Inside the left arm of a pair of eyeglasses runs a core. It carries the hinge's moment into the plastic and keeps the bend that an optician gives the ear end. The plastic is see-through, so the core is on view.

Datum: outer edge of the arm's joint face at hinge height; y back, z up, in mm.

- Arm: 3.3 thick, 7.6 tall at the joint, about 4 at its slimmest near y = 100. The outer face is straight to y = 59.5, then curves inward at radius 140 through 23°. The ear end drops about 30° and ends near y = 137, z = -22.
- At least 0.9 of plastic cover.
- Hinge leaf: lies on the core's inner face, 2.1 under the arm's outer face, to y = 7.5; 4.2 tall. Two resistance welds, 1.8 across and 2.5 apart, hold it to the core. A lip on it ends at y = 2.5.
- Steel trim band: round the arm's outer face and edges from y = 42.6 to 45.4. Its hooks reach 1.95 under the outer face and leave the core a gap from z = -2.25 to 2.65.
- Outward push: 2 N at y = 115.
- 50,000 a year.

Half-hard nickel silver springs with the arm, yet it can still be bent by hand at the ear. One thickness of 0.9 mm lets the whole core be blanked from strip, then bowed and coined. It lies in the middle of the arm, 1.2 mm from either side.

The blade is 4 mm wide up to y = 41, and its square end butts against the hinge's lip. Just behind the leaf the push makes 2 × 107.5 = 215 N mm. Alone, the blade would see 215 / 0.54 = 398 MPa, near its limit, but the plastic round it is about as stiff and shares the load.

Over 4 mm the blade narrows to a tail 1.3 mm wide, which fits the slim part. The tail turns down from y = 93 at a radius of 40 mm through 32 degrees and ends about 12 mm short of the tip.

Crossed grooves, 0.05 mm deep, decorate the blade's inner face.

The part in CadQuery (millimetres):

```python
"""Left core."""

from math import cos, radians, sin

import cadquery as cq

FAR = 120  # larger than any face that is trimmed
TEMPLE_T = 3.3
BOW_FROM, BOW_R, BOW_ANGLE = 59.5, 140, 23  # it curves in round the head
CORE_T, CORE_FROM = 0.9, 2.5  # its square end butts against a lip of the hinge
CORE_DEPTH = (TEMPLE_T - CORE_T) / 2
BLADE_W, BLADE_TO, BLADE_POINT = 4, 41, 4
TAIL_W = 1.3
EAR_FROM, EAR_R, EAR_ANGLE, EAR_RUN = 93, 40, 32, 16
HATCHES, HATCH_MIDDLE, HATCH_PITCH, HATCH_SLANT = 14, 26, 2, 30
HATCH_L, HATCH_W, HATCH_DEPTH = 6, 0.2, 0.05


def bow_point(under, angle, run=0):
    """A point on the bow, or a run beyond it along its tangent."""
    r, a = BOW_R - under, radians(angle)
    return (-BOW_R + r * cos(a) - run * sin(a), BOW_FROM + r * sin(a) + run * cos(a))


def ear_point(side, angle, run=0):
    """A point beside the middle of the ear's bend, or a run beyond it along its tangent."""
    r, a = EAR_R + side, radians(angle)
    return (EAR_FROM + r * sin(a) + run * cos(a), -EAR_R + r * cos(a) - run * sin(a))


def temple_layer(depth, thickness):
    """A tall sheet that follows the left temple's bow, from a depth under its outer face inward."""
    inner = depth + thickness
    return (
        cq.Workplane("XY", origin=(0, 0, -FAR))
        .moveTo(-depth, -FAR)
        .lineTo(-depth, BOW_FROM)
        .threePointArc(bow_point(depth, BOW_ANGLE / 2), bow_point(depth, BOW_ANGLE))
        .lineTo(*bow_point(depth, BOW_ANGLE, FAR))
        .lineTo(*bow_point(inner, BOW_ANGLE, FAR))
        .lineTo(*bow_point(inner, BOW_ANGLE))
        .threePointArc(bow_point(inner, BOW_ANGLE / 2), (-inner, BOW_FROM))
        .lineTo(-inner, -FAR)
        .close()
        .extrude(2 * FAR)
    )


def core_outline():
    """The core's side view, extruded inward through the whole temple."""
    w = TAIL_W / 2
    neck = BLADE_TO + BLADE_POINT
    return (
        cq.Workplane("YZ")
        .moveTo(CORE_FROM, -BLADE_W / 2)
        .lineTo(BLADE_TO, -BLADE_W / 2)
        .lineTo(neck, -w)
        .lineTo(EAR_FROM, -w)
        .threePointArc(ear_point(-w, EAR_ANGLE / 2), ear_point(-w, EAR_ANGLE))
        .lineTo(*ear_point(-w, EAR_ANGLE, EAR_RUN))
        .threePointArc(ear_point(0, EAR_ANGLE, EAR_RUN + w), ear_point(w, EAR_ANGLE, EAR_RUN))
        .lineTo(*ear_point(w, EAR_ANGLE))
        .threePointArc(ear_point(w, EAR_ANGLE / 2), (EAR_FROM, w))
        .lineTo(neck, w)
        .lineTo(BLADE_TO, BLADE_W / 2)
        .lineTo(CORE_FROM, BLADE_W / 2)
        .close()
        .extrude(-FAR)
        .edges("|X")
        .filter(lambda e: BLADE_TO - 1 < e.Center().y < neck + 1)
        .fillet(BLADE_POINT)
        .edges("|X")
        .edges("<Y")
        .fillet(CORE_T / 2)
    )


def core_hatch(slant):
    """The grooves of one slant that are coined into the blade's inner face."""
    grooves = (
        cq.Sketch()
        .rarray(HATCH_PITCH, HATCH_PITCH, HATCHES, 1)
        .rect(HATCH_L, HATCH_W, angle=slant)
        .reset()
    )
    return (
        cq.Workplane("YZ", origin=(-CORE_DEPTH - CORE_T, HATCH_MIDDLE, 0))
        .placeSketch(grooves)
        .extrude(HATCH_DEPTH)
    )


def make_core():
    core = core_outline().intersect(temple_layer(CORE_DEPTH, CORE_T))
    for slant in (HATCH_SLANT, -HATCH_SLANT):
        core = core.cut(core_hatch(slant))
    return core


result = make_core()
```
